Please design the fixed column of a folding tripod stand, 50,000 a year. Heights are from its lower end.

A hub with a 32.5 mm bore slides on the outside and is clamped with up to 1.25 kN. Three braces are held by 4.8 mm blind rivets 12 mm up, at 60, 180 and 300 degrees. A 6 mm stop pin is stud-welded on at 166 mm. Inside runs a 28 mm riser, whose end plug is 29.6 mm across and passes all but the lowest 21 mm, where a 29.6 mm cap backs the brace rivets, and the top 80 mm, where a 29.8 mm liner stops it. A collar covers the top 38 mm, fixed by a 4 mm grooved pin 12 mm below the upper end at 82 degrees.

Fully down, the riser's top is at 527 mm. Rivet heads reaching 14 mm below that must clear the collar, which stands 24 mm above the column. It is on show, in red, and used indoors near wet hair.

The hub and the riser's plug settle the section: 32 mm outside and 30 mm inside. That leaves 0.25 mm a side under the hub, or 0.18 after a 0.07 mm powder coat, and 0.2 mm a side round the plug.

Length follows from the riser. The rivet heads come down to 527 - 14 = 513 mm, and the collar's top is 24 mm above the tube, so anything over 489 mm would clash. I take 485 mm, which leaves 4 mm.

The 1 mm wall has to take the clamp and a stud weld, so I choose S355 welded tube. It is sawn to length and drilled in a jig, then powder coated after welding. The weld must leave no bulge inside, because the plug passes it with only 0.2 mm to spare. The tube's own seam must be flat inside too. Ordinary welded tube has a bead there that can stand higher than 0.2 mm, so I order tube that is cold-drawn after its seam is welded.

The brace holes are 5.1 mm, 0.3 mm over their rivets, and the grooved pin's hole, drilled through the collar on the line, is 4 mm. All four go through one wall only. No thread is cut in the thin wall.

The model, in OpenSCAD:

```openscad
// Outer tube.

$fn = 96;

outer_d = 32;
outer_length = 485;
outer_wall = 1;
brace_rivet = 4.8;
rivet_play = 0.3;
brace_low = 12;
collar_step = 24;
fix_d = 4;
fix_z = -36;
fix_turn = 180;
leg_turns = [90, 210, 330];
collar_turn = -98;
cap_holes = [for (turn = leg_turns) [turn + 90, brace_low, brace_rivet + rivet_play]];
outer_holes = [
    each cap_holes,
    [collar_turn + fix_turn, outer_length + collar_step + fix_z, fix_d]
];
eps = 0.01;

// A pin from the axis of the column outward, through one wall only
module radial_pin(turn, z, d) {
    translate([0, 0, z])
        rotate([0, 90, turn])
            cylinder(d = d, h = outer_d);
}

module tube() {
    difference() {
        cylinder(d = outer_d, h = outer_length);
        translate([0, 0, -eps])
            cylinder(d = outer_d - 2 * outer_wall, h = outer_length + 2 * eps);
        for (hole = outer_holes)
            radial_pin(hole[0], hole[1], hole[2]);
    }
}

tube();
```
